Inside a drone's hinged dome a satellite receiver has to be held, and the dome needs something for its latch to catch. Heights in mm above the dome's rim; the hinge lies toward +x.

- **Dome:** inside R36.7 at the rim. Four 1.7 mm screws at R33.6, at ±42° and ±163°, into bosses ending at height 4.8.
- **Receiver:** board 52 across, underside at 22. Three 1.7 mm screws at (10.5, ±17) and (−20, 0). Below it hang a can (x −13 to 3.5, y ±15, 2.6 deep) and a socket (x 13 to 17.3, y ±4).
- **Latch hook:** at −x, 4 wide, underside at 1.65, nose at x −34.9, neck at x −33.9. It holds at most 0.6 N.
- **Battery:** 50 × 44 with R12 corners, centred x 3, top at 13.
- **Hinge lug:** 8.6 wide, from x 30 outward.

Status LEDs at R31.5 shine up past this part and must show through the dome. 70,000 a year.

The LEDs shine up close beside it, so the liner is clear polycarbonate and an open cage rather than a plate. Injection moulding makes it in one piece.

Its base is a flat ring, 1.3 mm thick, from R33.3 to R36.2. It is open over 28° at the hinge, where the lug stands. At the latch side the ring drops to a lip between heights 0.2 and 1.5, in a pocket 7.6 mm wide. The hook reaches 0.7 mm over it and has 0.15 mm of play.

Four uprights near the wall, outside the battery's corners, rise to the receiver. They lean inward by 1.2 mm, which follows the dome and lets the mould open.

Two curved bridges, 4.4 mm wide, join them under the board. One passes between can and socket, the other beyond the can, and both run through the screw positions. The receiver's own three screws thus clamp board and cage together; the four near the rim hold the ring.

The part in CadQuery (millimetres):

```python
"""Dome liner."""

import math
import cadquery as cq

HUB_R = 38
DOME_R = 37.8
LINER_H, LINER_T, LINER_R, LINER_OUT = 3.5, 1.3, 33.3, 36.2
LINER_SCREW_R, LINER_SCREW_ANGLES, UPRIGHT_ANGLES = 33.6, (-163, -42, 42, 163), (-149, -56, 56, 149)
BRIDGES, BRIDGE_W = ((44, 37.5), (-42, 22)), 4.4  # centre on x and radius of each arc
RECEIVER_H = 22
RECEIVER_SCREWS = [(10.5, -17), (10.5, 17), (-20, 0)]
SMALL_CLEAR_D = 2
KEEPER_H, KEEPER_R = 0.2, 34.2


def turned(points, arc, middle=0):
    """An (r, z) outline turned about z, lying evenly about the middle angle."""
    body = cq.Workplane("XZ").polyline(points).close().revolve(arc, (0, 0, 0), (0, 1, 0))
    return body.rotate((0, 0, 0), (0, 0, 1), middle - arc / 2)


def upright(inner, outer, top):
    """A sector of a cone that narrows upward; inner and outer are its radii at the liner's ring."""
    cone = turned([(inner, LINER_H), (outer, LINER_H), (outer - 1.2, top), (inner - 1.2, top)], 40)
    block = (
        cq.Workplane("XY", origin=((20 + DOME_R) / 2, 0, LINER_H))
        .rect(DOME_R - 20, 6.8)
        .extrude(top + 1 - LINER_H, taper=1.5)
    )
    return cone.intersect(block)


def make_dome_liner():
    """A clear cage: rim ring with the latch's keeper, four uprights, and two bridges that clamp the receiver."""
    top, bridge = LINER_H + LINER_T, RECEIVER_H - LINER_T
    liner_screws = [
        (LINER_SCREW_R * math.cos(math.radians(a)), LINER_SCREW_R * math.sin(math.radians(a)))
        for a in LINER_SCREW_ANGLES
    ]

    # rim ring, screw bosses and keeper
    liner = turned([(LINER_R, LINER_H), (LINER_OUT, LINER_H), (LINER_OUT, top), (LINER_R, top)], 332, 180)
    liner = liner.union(
        cq.Workplane("XY", origin=(0, 0, LINER_H)).pushPoints(liner_screws).circle(4.6 / 2).extrude(LINER_T)
    )
    liner = liner.union(
        turned([(KEEPER_R, KEEPER_H), (LINER_OUT, KEEPER_H), (LINER_OUT, top), (KEEPER_R, top)], 17, 180)
    )
    liner = liner.cut(
        cq.Workplane("XY", origin=((-HUB_R - LINER_R + 2) / 2, 0, top + 1))
        .rect(HUB_R - LINER_R + 2, 7.6)
        .extrude(KEEPER_H + LINER_T - (top + 1), taper=0.5)
    )

    # uprights
    post = upright(LINER_R, LINER_R + LINER_T, RECEIVER_H)
    for angle in UPRIGHT_ANGLES:
        liner = liner.union(post.rotate((0, 0, 0), (0, 0, 1), angle))

    # bridges with the receiver's screw bosses
    bridges = cq.Workplane("XY", origin=(0, 0, bridge)).pushPoints(RECEIVER_SCREWS).circle(2.8).extrude(LINER_T)
    for x, r in BRIDGES:
        bridges = bridges.union(
            cq.Workplane("XY", origin=(x, 0, bridge))
            .circle(r + BRIDGE_W / 2)
            .circle(r - BRIDGE_W / 2)
            .extrude(LINER_T)
        )
    bridges = bridges.intersect(
        cq.Workplane("XY", origin=(0, 0, bridge)).circle(LINER_R - 0.9).extrude(LINER_T)
    )
    liner = liner.union(bridges)

    # screw holes
    liner = liner.cut(cq.Workplane("XY").pushPoints(liner_screws).circle(SMALL_CLEAR_D / 2).extrude(top + 1))
    return liner.cut(
        cq.Workplane("XY", origin=(0, 0, bridge - 1))
        .pushPoints(RECEIVER_SCREWS)
        .circle(SMALL_CLEAR_D / 2)
        .extrude(LINER_T + 2)
    )


result = make_dome_liner()
```
